Each driven wheel of a facade robot needs a short shaft between its gearmotor and its hub; 600 a year. Distances run outward from the chassis wall: the motor's flat tang, 6 mm thick and 10 wide, ends at 13.9, two 6002 bearings (15 bore, 9 wide) sit at 18 to 27 and 35 to 44 in a housing bored 32, with a loose spacer 8 mm long and 20 across between their inner rings, and the hub fills 44 to 64 on a 15 mm bore with a 5 mm parallel key, held by a washer on its outer face. The motor gives 6 N m, 12 at peak; the wheel's middle lies at 71, where it takes 460 N when the robot is set down on two wheels, and water and detergent reach the hub.

Bending is worst at the outer bearing: 460 N x 31.5 mm = 14.5 N m, which is 44 MPa in a 15 mm shaft. The bearings' bore is therefore enough, and I keep that diameter right out to the hub.

Free-cutting stainless 303 is turned from bar. The 20 mm head gives the inner bearing its shoulder at 18, and leaves room for a slot 6 mm wide and 9 deep. The motor's tang slides into it and passes on torque, but no bending.

A 14 mm keyseat drives the hub. At 12 N m the key pushes with 1,600 N, or 89 MPa on the hub's side. The shaft ends at 63.5, half a millimetre inside the hub, so an M5 screw in its end clamps hub and bearings together.

CAD program (CadQuery, mm):

```python
"""Axle."""

import cadquery as cq

WHEEL_BEARINGS = (18, 35)
AXLE_D = 15
AXLE_END = 63.5
AXLE_KEY = (5, 14, 54)
TANG = 6
PITCH = {3: 0.5, 4: 0.7, 5: 0.8, 6: 1, 8: 1.25}
K5 = 0.005
KEYS = {5: (5, 3, 2.3), 6: (6, 3.5, 2.8), 8: (7, 4, 3.3)}  # DIN 6885: height, depth in the shaft, depth in the hub


def tapped(body, d, depth):
    """A blind thread in the top face, drilled two pitches deeper."""
    body = body.faces(">Z").workplane(origin=(0, 0, 0)).hole(d, depth)
    return body.faces(">Z").workplane(origin=(0, 0, 0)).hole(round(d - PITCH[d], 1), depth + 2 * PITCH[d])


def keyseat(width, length, z, radius):
    """A DIN 6885 seat on the +X side of a shaft."""
    depth = KEYS[width][1]
    return (
        cq.Workplane("YZ", origin=(radius - depth, 0, z))
        .rect(width, length)
        .extrude(depth + 1)
        .edges("|X")
        .fillet(width / 2 - 0.01)
    )


def axle_profile():
    return [(0, 5), (9.5, 5), (10, 5.5), (10, WHEEL_BEARINGS[0]), (AXLE_D / 2 + K5, WHEEL_BEARINGS[0]), (AXLE_D / 2 + K5, AXLE_END - 0.5), (AXLE_D / 2 - 0.5, AXLE_END), (0, AXLE_END)]


axle = (
    cq.Workplane("XZ")
    .polyline(axle_profile())
    .close()
    .revolve(360, (0, 0, 0), (0, 1, 0))
    .cut(cq.Workplane("XY", origin=(0, 0, 5)).rect(24, TANG).extrude(14 - 5))
    .cut(keyseat(*AXLE_KEY, AXLE_D / 2))
)
axle = tapped(axle, 5, 13)

result = axle
```
